A mobile robot's sprung drive wheel slides on two upright guide rods. A plate ties the rods' tops together and takes the springs' thrust. This part is the plate's third support.

- Datum: the floor plate's top face, on the part's own axis.
- Below: a round seat 3 mm deep, bored to suit the foot, with a 9 mm hole on its axis, countersunk from underneath.
- Above: the tie plate's underside at 100 mm, with a 9 mm hole on the same axis. The rods carry the plate at the same height from equally deep seats.
- Loads: up to 200 N along the axis, and 210 N sideways at the top.
- Free room: 25 mm radius round the axis.
- Dry indoor use, with vibration.
- 1,000 a year.

The plate must lie flat on two rods and this post, so length matters most: 100 mm plus the 3 mm seat gives 103 mm.

I take 20 mm round bar. If the post stood alone as a cantilever, 210 N x 100 mm = 21 N m would give 21,000 / 785 = 27 MPa, so strength is no issue. The wide foot helps more: it keeps the joint closed under the side load.

Both ends are faced and tapped M8, 20 mm deep, so one screw from below and one from above hold it without welding or a flange. The two ends are alike, and it can't be fitted upside down. Edges carry a 0.5 mm chamfer to enter the seat.

Free-cutting steel suits a part that is only faced, drilled and tapped. Zinc plating is enough indoors.

CAD program (CadQuery, mm):

```python
"""Plate post. z = 0 is its lower end, which stands 3 mm below the floor plate's top face."""

import cadquery as cq

PITCH = {3: 0.5, 4: 0.7, 5: 0.8, 6: 1, 8: 1.25, 10: 1.5}  # ISO 261 coarse threads
FOOT_SEAT = 3
ROD_L = 100
PLATE_POST_D = 20


def tapped(m, depth):
    """Blind threads, drilled three pitches deeper."""
    core, floor = (m - PITCH[m]) / 2, -depth - 3 * PITCH[m]
    return (
        cq.Workplane("XZ")
        .polyline([(0, 0), (m / 2, 0), (m / 2, -depth), (core, -depth), (core, floor), (0, floor - 0.6 * core)])
        .close()
        .revolve(360, (0, 0, 0), (0, 1, 0))
    )


d = PLATE_POST_D
length = ROD_L + FOOT_SEAT
m = 8
ends = 2

bar = cq.Workplane("XY").circle(d / 2).extrude(length).edges("%CIRCLE").chamfer(0.5)
thread = tapped(m, 2.5 * m)
bar = bar.cut(thread.translate((0, 0, length)))
if ends == 2:
    bar = bar.cut(thread.rotate((0, 0, 0), (1, 0, 0), 180))

result = bar
```
